A camera in the robot's head looks straight up and finds its place from the ceiling, in infrared. It needs a window that hides it from guests and keeps dust and splashes out.

Datum: the point on the head's outer skin directly above the lens. The lens is 14 mm across and ends about 9 mm below the datum. The head cover, 3 mm thick there, has an opening that is round in plan, 44.2 mm across at the datum. Its sides do not run upright: they lean 26 degrees toward the front as they rise, and the radius widens by 0.015 mm per millimetre outward. The window must lie flush with the gently curved skin. It carries no load but wiping. Make 4,000 a year.

Infrared must pass while the camera stays hidden, so the window is tinted polycarbonate. Moulding gives it the skin's curve on its outer face, which a disc cut from flat sheet would not have.

It is 3 mm thick in the middle, like the cover around it, and thins to about 2 mm at its front edge, which is enough for wiping. The edge leans and tapers with the opening, and at 44 mm it keeps 0.09 mm all round for adhesive. The taper widens outward, so the window drops in from above. It does not stop the window there: through the cover's wall it takes only 0.05 mm off the opening's radius, less than the 0.09 mm gap, so a loose window can fall right through. The adhesive alone holds it, and until that has set, a suction cup on a bridge that rests on the cover must hold the window flush.

From a lens 9 mm below the skin, a 22 mm radius leaves a view of about 67 degrees to each side. The narrow gate sits on the hidden edge, out of that view.

The model, in build123d:

```python
"""Crown window. Its origin is the datum; its z runs outward along the opening's lean, 26 degrees forward of upright."""

import math
from collections import namedtuple
from functools import cache
from build123d import *
from build123d.topology import SkipClean

X, Y, Z = Vector(1, 0, 0), Vector(0, 1, 0), Vector(0, 0, 1)
WALL = 3  # of all shells
HULL = [(-267, 20, 267, 20, 223, 3.3, 3.3), (-270, 95, 270, 95, 225, 3.3, 3.3), (-273, 170, 273, 170, 227, 3.3, 3.3),
        (-273, 250, 271, 250, 228, 3.3, 3.2),
        (-266, 340, 270, 340, 229.5, 3.25, 3.2), (-256, 450, 266, 450, 229.5, 3.2, 3.2), (-246, 560, 261, 560, 229.5, 3.2, 3.3),
        (-235, 670, 254, 670, 229.5, 3.2, 3.4),
        (-226, 760, 247, 760, 229.4, 3.2, 3.5), (-219, 820, 241, 820, 229.3, 3.2, 3.6), (-214, 856, 237, 858, 228.5, 3.2, 3.6),
        (-207, 885, 226, 898, 221, 3.25, 3.7),
        (-201, 905, 200, 950, 209, 3.5, 3.9), (-195, 920, 168, 1010, 201, 3.6, 4.1), (-190, 932, 141, 1058, 197, 3.6, 4.2),
        (-182, 947, 114, 1078, 192, 3.6, 4.2),
        (-168, 965, 82, 1082.5, 185, 3.6, 4.1)]
GLASS_TILT = 26
GLASS_W = 346
GLASS_L = 230
GLASS_N = (3.6, 4.1)
GLASS = Plane((0, -50, 1027), X, Z.rotate(Axis.X, GLASS_TILT))  # the screen's outer face
GLASS_RIM = 3
CROWN_Y, CROWN_D = 80, 44


def blend(rows, t):
    """The smooth curve that a table of rows steers, at t from 0 to the last row's number."""
    k = min(int(t), len(rows) - 2)
    u = t - k
    rows = [[2 * a - b for a, b in zip(rows[0], rows[1])], *rows, [2 * a - b for a, b in zip(rows[-1], rows[-2])]]
    weights = ((1 - u) ** 3, 3 * u**3 - 6 * u * u + 4, -3 * u**3 + 3 * u * u + 3 * u + 1, u**3)
    return [sum(w * v for w, v in zip(weights, column)) / 6 for column in zip(*rows[k:k + 4])]


def steps(a, b, count):
    return [a + (b - a) * k / count for k in range(count + 1)]


def polar(r, degrees):
    return Vector(r * math.cos(math.radians(degrees)), r * math.sin(math.radians(degrees)))


def oval(front, rear, count=48):
    """Points round a unit square with crowned sides and corners of the given fullness, from the middle of its front."""
    ways = [polar(1, 360 * k / count - 90) for k in range(count)]
    return [w / (abs(w.X) ** n + abs(w.Y) ** n) ** (1 / n) for w in ways for n in [rear if w.Y > 0 else front]]


def loop(points):
    return Wire([Edge.make_spline(points, periodic=True, parameters=list(range(len(points) + 1)))])


def skin(grid, inset=0.0, roofed=False):
    """A smooth solid through rings of points, or the room that lies a wall's thickness inside it."""
    rings = []
    for k, ring in enumerate(grid):
        flat = (ring[len(ring) // 3] - ring[0]).cross(ring[2 * len(ring) // 3] - ring[0])
        ups = [b - a for a, b in zip(grid[k - 1], grid[k + 1])] if 0 < k < len(grid) - 1 else [flat] * len(ring)
        rings.append([p - (ring[(i + 1) % len(ring)] - ring[i - 1]).cross(up).normalized() * inset for i, (p, up) in enumerate(zip(ring, ups))])
    if roofed:
        rings[-1] = [p - Z * inset for p in grid[-1]]
    return Solid.make_loft([loop(r) for r in rings])


def block(x=(-400, 400), y=(-400, 400), z=(0, 1200), on=Plane.XY):
    (x0, x1), (y0, y1), (z0, z1) = sorted(x), sorted(y), sorted(z)
    return Solid.make_box(x1 - x0, y1 - y0, z1 - z0, Plane(on.from_local_coords((x0, y0, z0)), on.x_dir, on.z_dir))


def one(shape):
    """The main solid that a cut leaves."""
    return max(shape.solids(), key=lambda s: s.volume) if len(shape.solids()) > 1 else shape.solids()[0]


def reach(solid, at, way):
    """How far it is from a point to a solid's surface."""
    return min(d for p, _ in solid.find_intersection_points(Axis(at, way)) if (d := (p - Vector(at)).dot(Vector(way))) > 0)


@cache
def hull_rows():
    front, rear = (GLASS.from_local_coords((0, s * (GLASS_L / 2 + GLASS_RIM))) for s in (-1, 1))
    return [*HULL, (front.Y, front.Z, rear.Y, rear.Z, GLASS_W / 2 + GLASS_RIM, *GLASS_N)]


@cache
def hull_row(t):
    return blend(hull_rows(), t)


def hull_ring(t, count=48, inset=0.0):
    y0, z0, y1, z1, half, *n = hull_row(t)
    middle, along = Vector(0, y0 + y1, z0 + z1) / 2, Vector(0, y1 - y0, z1 - z0) / 2
    return [middle + X * (half - inset) * p.X + along * (1 - inset / along.length) * p.Y for p in oval(*n, count)]


@cache
def upper_hull(inset=0.0):
    return skin([hull_ring(t) for t in steps(5.8, len(HULL), 32)], inset)


Form = namedtuple("Form", "frame outside room trim bosses dents holes pins", defaults=((), (), (), ()))


def pocket(form):
    """The wall's hidden side, with its edges and bosses."""
    with BuildPart() as hidden:
        add(form.trim)
        add(form.room, mode=Mode.SUBTRACT)
        if form.bosses:
            add(form.bosses)
        if form.holes:
            add(form.holes, mode=Mode.SUBTRACT)
    return hidden.part


def pierced(shape, form):
    """Cuts a field of small holes, whose faces stay apart from the large ones round it."""
    if not form.pins:
        return shape
    box = Compound(list(form.pins)).bounding_box()
    field = block(*[(low - 2, high + 2) for low, high in zip(box.min - Y * 5, box.max + Y * 5)])
    with SkipClean():
        faces = [*one(one(shape & field).cut(*form.pins)).faces(), *one(shape.cut(field)).faces()]
    return Solid(Shell([f for f in faces if f.geom_type != GeomType.PLANE or field.shell().distance_to(f.center()) > 1e-4]))


@cache
def crown():
    return Vector(0, CROWN_Y, 1000 + reach(upper_hull(), (0.1, CROWN_Y, 1000), Z))


def crown_seat(gap):
    """The crown window's tapered seat, which draws along the head cover's pull."""
    return Solid.make_loft([Wire.make_circle(CROWN_D / 2 + gap + 0.015 * w, Plane(crown() + GLASS.z_dir * w, X, Z)) for w in (-13, 7)])


@cache
def crown_form():
    return Form(Plane(crown(), X, GLASS.z_dir), upper_hull(), upper_hull(WALL), crown_seat(0))


form = crown_form()

hidden = pocket(form)
with BuildPart() as shell:
    add(form.outside)
    add(hidden, mode=Mode.INTERSECT)
    if form.dents:
        add(form.dents, mode=Mode.SUBTRACT)
with BuildPart() as piece:
    add(pierced(one(shell.part), form).moved(form.frame.location.inverse()), clean=False)

result = piece.part
```
